The flight controller of a spraying drone needs a shelf above the power board.

Datum is the middle of the board. Four M3 studs rise at (±42, ±28) mm, with 6 mm round spacers that the shelf rests on. The controller is 72 × 48 × 15 mm, weighs 85 g, and is stuck down centrally on a foam pad of the same plan, 2 mm thick. A battery tray lies 23.9 mm above the spacers' tops, with a screw head 2.2 mm high under its middle. Battery leads 6 mm thick rise at (0, ±47), and leads up to 3.5 mm thick at (±56, 0). The shelf must stay clear of all of them.

The board below is live at 44.4 V. The rotors shake the frame at up to 103 Hz. The bay is closed and nearly dry. One per craft makes 200 a year.

An 85 g load on four posts asks little strength. The live board underneath matters more, so the shelf is phenolic laminate, which insulates. It is routed from 1.5 mm sheet.

With pad and controller the stack is 1.5 + 2 + 15 = 18.5 mm high, 5.4 below the tray and 3.2 below its screw head.

The plan is 96 × 68 mm with 6 mm corners. That leaves 4.3 mm of material outside each 3.4 mm stud hole. It also keeps 10 mm from the battery leads and 6 mm from the thinner ones. The studs stand outside the controller's pad, so their nuts can be turned with the controller in place.

The part in OpenSCAD (millimetres):

```openscad
// Controller plate.

$fn = 96;

clear_m3 = 3.4;  // clearance hole
posts = [for (x = [-42, 42], y = [-28, 28]) [x, y]];  // screws through the stack of boards
shelf = [96, 68];
shelf_t = 1.5;
corner_r = 6;

module holes(d, places) {
    for (p = places)
        translate(p)
            circle(d = d);
}

linear_extrude(height = shelf_t)
    difference() {
        offset(r = corner_r)
            square([shelf[0] - 2 * corner_r, shelf[1] - 2 * corner_r], center = true);
        holes(clear_m3, posts);
    }
```
